This is the driving half of a folding hand crank, which turns the screw that moves a circuit breaker in its cradle.

- Its tip enters a hexagon socket, 8.1 mm across flats and 11.5 mm deep. The torque is an estimated 6 N m.
- Its other end is hinged to the grip by a 4 mm pin, fixed in the grip. The grip is 14 mm round there, with a slot 5.2 mm wide. The slot's floor is 7.1 mm behind the pin's axis, and its cheeks end 6.8 mm in front, rounded so that their ends stay within 7.1 mm of that axis.
- The crank must fold through 90° one way, and stop when straight the other way.
- In use the grip, up to 16 mm thick, turns in front of a panel that stands 10.5 mm ahead of the socket's mouth. The hand needs 80 mm between them.
- For stowing, the straight crank slides through a 14.5 mm hole.
- 3,000 are needed a year, for indoor use.

The torque has to pass from a flat hinge to a small hexagon. The shank is turned from C45, a harder steel than free-cutting grades, because the hexagon's edges bear in the socket. The tongue and hexagon are milled, and the part is zinc-plated.

The hexagon is 7.9 mm across flats and 14 mm long, so it reaches the bottom of the socket. The tip is 121 mm from the pin. In use that leaves 121 - 11.5 - 10.5 - 8 = 91 mm between grip and panel.

The tongue is 5 mm thick. It is the weakest place in torsion: 6 N m / (0.26 x 13 x 5² mm³) is about 70 MPa. Its end stands 7 mm behind the pin, close to the slot's floor. One corner is rounded to stay within 7.1 mm of the pin, so it can swing past the floor. The other is left square and strikes the floor, which stops the crank straight.

The shoulder begins 7.2 mm from the pin, clear of the grip's cheeks. Behind it the 14 mm diameter drops to 10 mm.

CAD program (build123d, mm):

```python
"""Crank shank."""

import math
from build123d import *

O = (0, 0)
SIDES = (-1, 1)
CRANK_HEX = 8
KNUCKLE_Y, CRANK_D, CRANK_END = 84, 14, 205
PLANES = {"X": Plane.YZ, "Y": Plane.XZ, "Z": Plane.XY}
WAYS = {"X": Vector(1, 0, 0), "Y": Vector(0, 1, 0), "Z": Vector(0, 0, 1)}


def rect(u0, u1, v0, v1, r=0):
    with BuildSketch(mode=Mode.PRIVATE) as sketch:
        with Locations(((u0 + u1) / 2, (v0 + v1) / 2)):
            if r:
                RectangleRounded(abs(u1 - u0), abs(v1 - v0), r)
            else:
                Rectangle(abs(u1 - u0), abs(v1 - v0))
    return sketch.sketch


def discs(d, centres=(O,)):
    with BuildSketch(mode=Mode.PRIVATE) as sketch:
        with Locations(*centres):
            Circle(d / 2)
    return sketch.sketch


def hexagons(flats, centres=(O,), turn=0):
    with BuildSketch(mode=Mode.PRIVATE) as sketch:
        with Locations(*centres):
            RegularPolygon(flats / 2, 6, major_radius=False, rotation=turn)
    return sketch.sketch


def poly(points, r=0):
    """A polygon with corners of radius r; a point's third number is a radius of its own."""
    corners = [p[:2] for p in points]
    left_turning = sum(a[0] * b[1] - a[1] * b[0] for a, b in zip(corners, corners[1:] + corners[:1])) > 0
    with BuildSketch(mode=Mode.PRIVATE) as sketch:
        Polygon(*(corners if left_turning else corners[::-1]), align=None)
        for point in points:
            if radius := point[2] if len(point) > 2 else r:
                fillet(sketch.vertices().sort_by_distance((*point[:2], 0))[0], radius)
    return sketch.sketch


def pad(axis, start, end, sketches, draft=0, mode=Mode.ADD):
    """Extrudes sketches along an axis from start to end; with draft they narrow toward the end."""
    way = WAYS[axis] * math.copysign(1, end - start)
    place = Location(WAYS[axis] * start) * PLANES[axis].location
    faces = [face.moved(place) for sketch in (sketches if isinstance(sketches, list) else [sketches]) for face in sketch.faces()]
    extrude([face if face.normal_at().dot(way) > 0 else -face for face in faces], abs(end - start), dir=way, taper=draft, mode=mode)


def pocket(axis, start, end, sketches, draft=0):
    pad(axis, start, end, sketches, draft, Mode.SUBTRACT)


def holes(axis, start, end, d, centres=(O,), draft=0):
    pocket(axis, start, end, discs(d, centres), draft)


def spun(axis, profile, mode=Mode.ADD):
    """Revolves a profile of (place along the axis, radius)."""
    plane = {"X": Plane.XY, "Y": Plane.YZ, "Z": Plane.ZX}[axis]
    revolve(plane * poly(profile).face(), Axis((0, 0, 0), WAYS[axis]), mode=mode)


def stepped(axis, start, steps, lead=0.4):
    """A turned shaft from start: steps of (diameter, end), with a lead-in on both ends."""
    profile, at = [], start
    for d, end in steps:
        profile += [(at, d / 2), (end, d / 2)]
        at = end
    first, last = profile[0][1], profile[-1][1]
    spun(axis, [(start, 0), (start, first - lead), (start + lead, first), *profile[1:-1], (at - lead, last), (at, last - lead), (at, 0)])


half, end = CRANK_D / 2, CRANK_END - KNUCKLE_Y
with BuildPart() as part:
    stepped("Y", -half, [(CRANK_D, 20), (10, end - 14)])
    pad("Y", end - 14, end, hexagons(CRANK_HEX - 0.1, turn=30))
    for side in SIDES:
        pocket("X", side * 2.5, side * half, rect(-half, half + 0.2, -half, half))
    pocket("X", -half, half, rect(-half - 1, 1, -1, half + 1) - discs(CRANK_D + 2, [(1, -1.02)]))  # the square corner below stops it straight
    holes("X", -half, half, 4.1)

result = part.part
```
